- Holds a 6.2 kg battery down in the tub of a mobile robot; taken off at every battery change.
- Datum: z from the floor, x from the drive axle, y from the centreline.
- The tub's two flanges have their upper faces at z 257, from y ±105 to ±135, with M5 threads at x -69, y ±122.
- The battery's top is at z 252.5, centred on x -69. A foam strip, 18 x 150 mm and 6 mm thick, is glued under this part and bears on it.
- Upward shock: 3 g, or about 180 N through the foam.
- Room: x -84 to -54, y ±138, and up to z 290, with corners rounded by 12 mm where the cover's hatch is passed. The deck, which lies on the flanges from z 257 to 261, has an opening that ends at x -53, y ±138, with 15 mm radii in those two corners. The screws are reached from above.
- 300 a year.

The strap spans 244 mm between its screws, and the shock puts about 7.7 N m in its middle. A flat strip 26 mm wide and 2 mm thick has 17 mm³ and would see over 400 MPa, so it would stay bent. Two edges folded up to 14 mm raise that to about 188 mm³ and bring the stress down to 41 MPa, in the same 2 mm DC01.

The edges point upward, so the underside stays flat: 18 mm between the bends, just the width of the foam. The screws sit inside the channel, open to a straight key.

The holes are 6.6 mm for M5 screws. That gives 0.8 mm of play each way for flanges that welding has moved. The strap can use all of it because its ends stop at y ±130, 260 mm overall, which leaves 1.1 mm between two of its corners and the rounded corners of the deck's opening. Ends at y ±132 would touch there, with no gap. The piece is laser cut, folded and zinc plated, which stands up to repeated handling.

CAD program (OpenSCAD, mm):

```openscad
// Battery strap. A channel across the pan's flanges, screwed from above; nothing is tied to it.

$fn = 96;

SIDES = [-1, 1];  // left, right
CLEAR = 6.6;  // clearance hole for M6
THIN = 2;
PAN_TOP = 257;
FLANGE_Y = 122;  // line of the screws in the pan's flanges
DECK_TOP = 261;
BATTERY_X = -69;
STRAP_W = 26;
STRAP_H = 14;
STRAP_Y = 130;  // its corners pass the rounded corners of the deck's opening with 1.1 to spare
STRAP_SCREWS = [for (s = SIDES) [BATTERY_X, s * FLANGE_Y]];
eps = 0.01;

// A rectangle standing on y = 0, centred on x, with its lower corners rounded.
module trough(width, height, r) {
    hull() {
        for (s = SIDES)
            translate([s * (width / 2 - r), r])
                circle(r);
        translate([-width / 2, r])
            square([width, height - r]);
    }
}

// The section of the bent sheet, with an inner radius of its thickness.
module channel() {
    difference() {
        trough(STRAP_W, STRAP_H, 2 * THIN);
        translate([0, THIN])
            trough(STRAP_W - 2 * THIN, STRAP_H - THIN + eps, THIN);
    }
}

difference() {
    translate([BATTERY_X, 0, PAN_TOP])
        rotate([90, 0, 0])
            linear_extrude(height = 2 * STRAP_Y, center = true)
                channel();
    for (p = STRAP_SCREWS)
        translate([p[0], p[1], PAN_TOP - eps])
            cylinder(d = CLEAR, h = DECK_TOP - PAN_TOP + eps);
}
```
